A robot's wheel arm swings through 40° in the 2 mm aluminium walls of its frame, and at each end a small bearing piece, put in from outside, carries it. Take the wall's outer face as datum. The wall has a 5.2 mm hole, and the arm's plastic end begins 2.7 mm in, with a seat 5.05 mm across and 4.5 mm deep. A 2.9 mm tapping screw with a 5.5 mm head passes through the piece into the plastic. The arm needs 0.4 mm of float at each end, 0.8 mm in all, and the piece must also take its end thrust. The load is up to 130 N across the axis, in dust and without oil. Outside the wall there is 6 mm of room, and a spacer begins 5 mm from the axis. The yearly need is 18,000.

If the screw itself ran in the wall, its thread would wear the aluminium, and tightening it would lock the arm. A sleeve that seats hard in the plastic solves both: the screw can be drawn tight while the sleeve turns in the wall.

Brass C360 machines quickly, and at this slow swing the plated sleeve can run dry in the wall. Each sleeve is turned, drilled and parted from bar in one set-up, then nickel-plated.

The seat's floor is 7.2 mm inside the datum. Adding 0.4 mm of float gives 7.6 mm under the flange, and 8.2 mm over all. The body is 5 mm across with a 3.1 mm bore for the screw.

The flange is 7 mm across, wider than the hole by 0.9 mm all round, and 0.6 mm thick. It stays 1.5 mm clear of the spacer. A 0.3 mm chamfer leads the sleeve into its seat.

The model, in CadQuery:

```python
"""Pivot sleeve. Goes in from outside, through the channel's wall, in which it turns; its screw draws it tight into the cap. The flange's face is at z = 0."""

import cadquery as cq

CHANNEL_L = 70
BARREL_L = 61
CAP_FLANGE = 1.8
SLEEVE_D = 5
SLEEVE_BORE = 3.1
SLEEVE_FLANGE = (7, 0.6)
SLEEVE_SEAT = (5.05, 4.5)  # in the cap: diameter, depth
SLEEVE_CHAMFER = 0.3
ARM_FLOAT = 0.4  # between each sleeve's flange and the wall
CAP_X = BARREL_L / 2 + CAP_FLANGE
SLEEVE_X = CHANNEL_L / 2 + ARM_FLOAT + SLEEVE_FLANGE[1]
SLEEVE_L = SLEEVE_X - CAP_X + SLEEVE_SEAT[1]

sleeve = (
    cq.Workplane("XY")
    .circle(SLEEVE_FLANGE[0] / 2)
    .extrude(SLEEVE_FLANGE[1])
    .union(cq.Workplane("XY").circle(SLEEVE_D / 2).extrude(SLEEVE_L))
    .faces(">Z")
    .edges()
    .chamfer(SLEEVE_CHAMFER)
    .cut(cq.Workplane("XY").circle(SLEEVE_BORE / 2).extrude(SLEEVE_L))
)

result = sleeve
```
